This part stands upright on a bench instrument and carries a bracket that slides up and down and is clamped by hand.

Heights count from the floor of its socket in the cast base. The socket is 14.8 mm in bore and 35 deep. Its floor has an 8.4 mm hole, through which a hollow M8 screw, with a 5 mm bore for the lead and its plug, reaches 12 mm up. A 2.5 mm dowel stands 4.5 mm out of the floor, 6.15 mm behind the axis.

The bracket has bores of 15.35 mm (lower) and 15.2 mm (upper, clamping). A 2.5 mm dog point, reaching to 5.15 mm from the axis on the rear side, must stop it turning at every height. At its highest the upper bore starts at 325.5 mm and needs at least 7 mm of support.

A 4 mm lead with a 4 × 2.8 mm plug passes up inside; a 7 mm push-in grommet closes the top. Load: 20 N down, 22 mm off the axis. Buffer splashes. 3,000 a year.

The bracket needs a guide along the whole height and the lead needs a bore, so both belong in an extruded section: 6063-T6, 15 mm across, sawn to 334 mm and anodised. At the bracket's highest place 8.5 mm of post stand in the upper bore.

The rear groove is 2.8 mm wide, with its floor 4.85 mm from the axis. It takes the dog point all the way up and the dowel at the foot, so one feature sets both directions.

The 6.8 mm bore is the tapping size for M8, so the foot is threaded 16 mm deep without drilling. It passes the plug, whose diagonal is 4.9 mm. The thinnest wall is behind the thread, 4.85 − 4 = 0.85 mm.

The lowest 35 mm are turned to 14.76 mm for a close fit in the socket. The top is chamfered 0.5 mm inside and out, for grommet and bracket.

The load bends it with 20 × 22 = 440 N mm: 440 × 7.5 / 2,000 mm⁴ = 1.7 MPa.

CAD program (OpenSCAD, mm):

```openscad
// Post.

$fn = 96;
eps = 0.01;

DECK_Z = 84;
POST_D = 15;
POST_BORE = 6.8;
SOCKET_D = 14.8;
POST_PLAY = 0.04;
POST_FOOT_Z = 51;
POST_TOP_Z = 385;
POST_CHAMFER = 0.5;
POST_COLLAR_H = 2;
GROOVE_W = 2.8;
GROOVE_MOUTH = 4;
GROOVE_FLOOR = 4.85;

POST_L = POST_TOP_Z - POST_FOOT_Z;
POST_FOOT_L = DECK_Z + POST_COLLAR_H - POST_FOOT_Z;
POST_THREAD_D = 8;  // M8
POST_THREAD_L = 16;

module groove_section() {
    half = GROOVE_W / 2;
    mouth = GROOVE_MOUTH / 2;
    r = POST_D / 2;
    polygon([
        [-half, -GROOVE_FLOOR],
        [-half, -r + 1],
        [-mouth - 0.3, -r],
        [-mouth - 0.3, -r - 1],
        [mouth + 0.3, -r - 1],
        [mouth + 0.3, -r],
        [half, -r + 1],
        [half, -GROOVE_FLOOR]
    ]);
}

// Half section of the bored post: (radius, z).
module post_profile() {
    foot = (SOCKET_D - POST_PLAY) / 2;
    r = POST_D / 2;
    bore = POST_BORE / 2;
    thread = POST_THREAD_D / 2;
    polygon([
        [thread, 0],
        [foot - 0.5, 0],
        [foot, 0.5],
        [foot, POST_FOOT_L],
        [r, POST_FOOT_L],
        [r, POST_L - POST_CHAMFER],
        [r - POST_CHAMFER, POST_L],
        [bore + POST_CHAMFER, POST_L],
        [bore, POST_L - POST_CHAMFER],
        [bore, POST_THREAD_L],
        [thread, POST_THREAD_L]
    ]);
}

module post() {
    difference() {
        rotate_extrude() post_profile();
        translate([0, 0, -eps])
            linear_extrude(POST_L + 2 * eps) groove_section();
    }
}

post();
```
